This cover closes the sloping front opening of a robot's hull, over its batteries. It comes off for service and carries the headlamp.

Datum: the hull's flat rim face; s runs down the slope, which falls at 15.5°, y from the centre line.
- Opening: s 26 to 391, 314 mm wide. Foam round it is squeezed to 2 mm by spacers at M6 nuts, s 50, 205 and 360, y ±168.
- A second deck covers it from above down to s 22, its underside 4 mm over the rim. Water must run off over this joint.
- Hull walls at y ±185, upright nose at s 406. M6 nuts in the walls at s 160 and 388, 20 mm below the rim, each with a 2 mm pad. The track hides the front pair, so those bolts can be loosened but not withdrawn.
- Lamp hood: four M6 nuts pressed in at s 360 and 376, y ±114. Cable gland M12 at s 332, y 0.
- A 25 mm tube is welded under the upper edge later.
- Hose jets; 60 a year.

A removable cover this large should be light, so I cut it from 2 mm 5052 sheet, which bends well, and powder coat it once the tube is welded on.

The flat starts at s 14 and slips 8 mm under the upper deck, like a roof tile. With 2 mm of squeezed foam and 2 mm of sheet, its top just meets that deck's underside.

The sides turn down 36 mm and the front 24 mm. They keep jets from striking the foam edge-on and stiffen the sheet. The side lips stand 2 mm off the walls, on the pads, so the cover lifts off without scraping and a little bending error does no harm. Overall it is 378 mm wide.

Six 6.6 mm holes match the rim's nuts. In each lip the rear screw has a 7.5 mm round hole, while the front one has a slot open at the bottom edge, so the cover comes off a bolt that was only loosened. For this its nose is first lifted 20 mm, until both slots are clear of their bolts, and only then is the cover drawn 8 mm down from under the upper deck. Four 8.7 mm holes take the hood's nuts, and one of 12.2 mm the gland.

The part in CadQuery (millimetres):

```python
"""Front deck, as it sits in the robot: x forward, y to the left, z up from the floor.

s starts at the origin of SLOPE, a plane 6 above the rim face.
"""

import math
import cadquery as cq

HULL_Y = 185  # outer face of a side wall
NOSE_X = 460
COVER_T = 2
GASKET_GAP = 2
DECK_Z, CREASE_X, DECK_SLOPE = 405, 70, 15.5
LIP = 36
LAP = (14, 22)
LIP_HOLE = 7.5
DECK_SCREW_Y, LIP_SCREW_DROP = 168, 26
FRONT_SCREWS, FRONT_LIP_SCREWS = (50, 205, 360), (160, 388)  # down the slope
HOOD_FOOT, HOOD_SCREWS, HOOD_SCREW_Y = (352, 396), (360, 376), 114  # down the slope
CLEAR = {3: 3.4, 4: 4.5, 5: 5.5, 6: 6.6, 8: 9, 10: 11, 12: 13}
CLINCH = {4: (5.4, 7.9, 2), 6: (8.7, 11, 4)}  # shank, body, height

angle = math.radians(DECK_SLOPE)
SLOPE = cq.Plane(
    origin=(CREASE_X, 0, DECK_Z),
    xDir=(math.cos(angle), 0, -math.sin(angle)),
    normal=(math.sin(angle), 0, math.cos(angle)),
)


def on_slope(down, above):
    spot = SLOPE.toWorldCoords((down, 0, above))
    return spot.x, spot.z


def slope_at(x, above):
    return x, DECK_Z - (x - CREASE_X) * math.tan(angle) + above / math.cos(angle)


LIP_Y = HULL_Y + GASKET_GAP + COVER_T
BEND = 2 * COVER_T  # outer radius of a bend; the inner one is COVER_T


def deck_screws(along):
    return [(x, side * DECK_SCREW_Y) for x in along for side in (-1, 1)]


# the sheet with its turned-down front edge
nose = slope_at(NOSE_X + GASKET_GAP + COVER_T, -COVER_T)
inner = slope_at(nose[0] - COVER_T, -2 * COVER_T)
front = (
    cq.Workplane("XZ", origin=(0, HULL_Y, 0))
    .polyline([
        (nose[0], nose[1] - 24),
        nose,
        on_slope(LAP[0], -COVER_T),
        on_slope(LAP[0], -2 * COVER_T),
        inner,
        (inner[0], nose[1] - 24),
    ])
    .close()
    .extrude(2 * HULL_Y)
    .edges(cq.selectors.NearestToPointSelector((nose[0], 0, nose[1])))
    .fillet(BEND)
    .edges(cq.selectors.NearestToPointSelector((inner[0], 0, inner[1])))
    .fillet(COVER_T)
)

# the sheet with its turned-down sides, which stand off the wall, on a foam pad at each screw
section = cq.Plane(SLOPE.toWorldCoords((LAP[0], 0, -COVER_T)), SLOPE.yDir, SLOPE.xDir)
sides = (
    cq.Workplane(section)
    .moveTo(-LIP_Y, -LIP)
    .lineTo(-LIP_Y, -BEND)
    .tangentArcPoint((BEND, BEND))
    .lineTo(LIP_Y - BEND, 0)
    .tangentArcPoint((BEND, -BEND))
    .lineTo(LIP_Y, -LIP)
    .lineTo(LIP_Y - COVER_T, -LIP)
    .lineTo(LIP_Y - COVER_T, -BEND)
    .tangentArcPoint((-COVER_T, COVER_T))
    .lineTo(-LIP_Y + BEND, -COVER_T)
    .tangentArcPoint((-COVER_T, -COVER_T))
    .lineTo(-LIP_Y + COVER_T, -LIP)
    .close()
    .extrude(403 - LAP[0])
)

top = cq.Plane(SLOPE.toWorldCoords((0, 0, -COVER_T)), SLOPE.xDir, SLOPE.zDir)
top_holes = (
    cq.Workplane(top)
    .pushPoints(deck_screws(FRONT_SCREWS))
    .circle(CLEAR[6] / 2)
    .pushPoints([(down, side * HOOD_SCREW_Y) for down in HOOD_SCREWS for side in (-1, 1)])
    .circle(CLINCH[6][0] / 2)
    .pushPoints([(HOOD_FOOT[0] - 20, 0)])  # the lamp's gland
    .circle(6.1)
    .extrude(-COVER_T)
)

side_view = cq.Plane(SLOPE.toWorldCoords((0, LIP_Y, 0)), SLOPE.xDir, SLOPE.yDir * -1)
lip_holes = (
    cq.Workplane(side_view)
    .moveTo(FRONT_LIP_SCREWS[0], -LIP_SCREW_DROP)
    .circle(LIP_HOLE / 2)
    .moveTo(FRONT_LIP_SCREWS[1], -(LIP_SCREW_DROP + LIP + 4) / 2)
    .slot2D(LIP + 4 - LIP_SCREW_DROP + LIP_HOLE, LIP_HOLE, 90)  # behind the track a bolt is only slackened
    .extrude(2 * LIP_Y)
)

result = front.union(sides).cut(top_holes).cut(lip_holes)
```
